Design the link that steadies the middle of a quadcopter's side brace from the body.

1. Its two M3 screws are 67.3 mm apart.
2. The inner end lies against the underside of the deck. Its screw comes from below and threads into the deck. Neighbouring arm roots leave a free radius of 4 mm round this screw.
3. The outer end lies under a 2 mm brace with a flat underside, level with the deck's. That screw comes from above, and nothing below the link holds a thread for it.
4. In steady flight it carries a few newtons along its length. The brace end rises by a few millimetres at full thrust.
5. It sits in propeller wash; keep it narrow and light.
6. We use 1,200 a year.

Since the outer end moves up and down with the brace, the link is a thin strip: 2 mm phenolic laminate, 5 mm wide, routed from sheet.

The two ends differ because their screws do. The inner eye has a plain 3.2 mm hole and a radius of 3.5 mm, which leaves 0.5 mm to the arm roots. The outer screw needs a thread, and 2 mm of laminate won't hold one. That eye therefore has a 4.2 mm seat for a knurled press nut, fitted from below so that the screw pulls it in. Its radius is 4.4 mm, to keep sheet round the knurl. The seat's edges stay square, while the plain hole has a lead-in. Blends of 3 mm join the eyes to the strip.

The part in build123d (millimetres):

```python
"""Cross strut."""

import math
from build123d import *

brace_t = 2
plate_chamfer = 0.3
lead_in = 0.3  # where a screw enters a hole
m3_hole = 3.2
nut_seat = 4.2
ear_r = 3.5
bar_x, bar_y, bar_pitch = 84, -5, 67
front_bolt, middle_bolt, rear_bolt = [(bar_x, bar_y + s * bar_pitch) for s in (-1, 0, 1)]
strut_root = (17.5, -15.5)
eye_r, eye_blend = 4.4, 3  # round the brace bolts; a broaching nut needs 4.4 to the edge
strut_w = 5
strut_length = math.dist(strut_root, middle_bolt)


def holes(points, diameter):
    """Discs to take out of a sketch."""
    return [Face(Wire.make_circle(diameter / 2, Plane(origin=point))) for point in points]


def strip(width, eyes):
    """A strip along x that widens to an eye (x, radius, hole) at each hole."""
    first, last = eyes[0][0], eyes[-1][0]
    with BuildSketch() as sketch:
        with Locations(((first + last) / 2, 0)):
            Rectangle(last - first, width)
        for x, radius, _ in eyes:
            with Locations((x, 0)):
                Circle(radius)
        fillet([v for v in sketch.vertices() if abs(abs(v.Y) - width / 2) < 0.01], eye_blend)
        for x, _, hole in eyes:
            add(holes([(x, 0)], hole), mode=Mode.SUBTRACT)
    return sketch.sketch


sketch = strip(strut_w, [(0, ear_r, m3_hole), (strut_length, eye_r, nut_seat)])
thickness = brace_t
ease = plate_chamfer
both_faces = True
entry = None

levels = (0, -1) if both_faces else (-1,)
with BuildPart() as plate:
    extrude(sketch, thickness, dir=(0, 0, 1))
    for level in levels:
        if ease:
            chamfer(plate.faces().sort_by(Axis.Z)[level].outer_wire().edges(), ease)
        if entry in (None, level):
            mouths = [wire.edge() for wire in plate.faces().sort_by(Axis.Z)[level].inner_wires() if len(wire.edges()) == 1]
            chamfer([mouth for mouth in mouths if mouth.radius < m3_hole / 2 + lead_in], lead_in)

result = plate.part
```
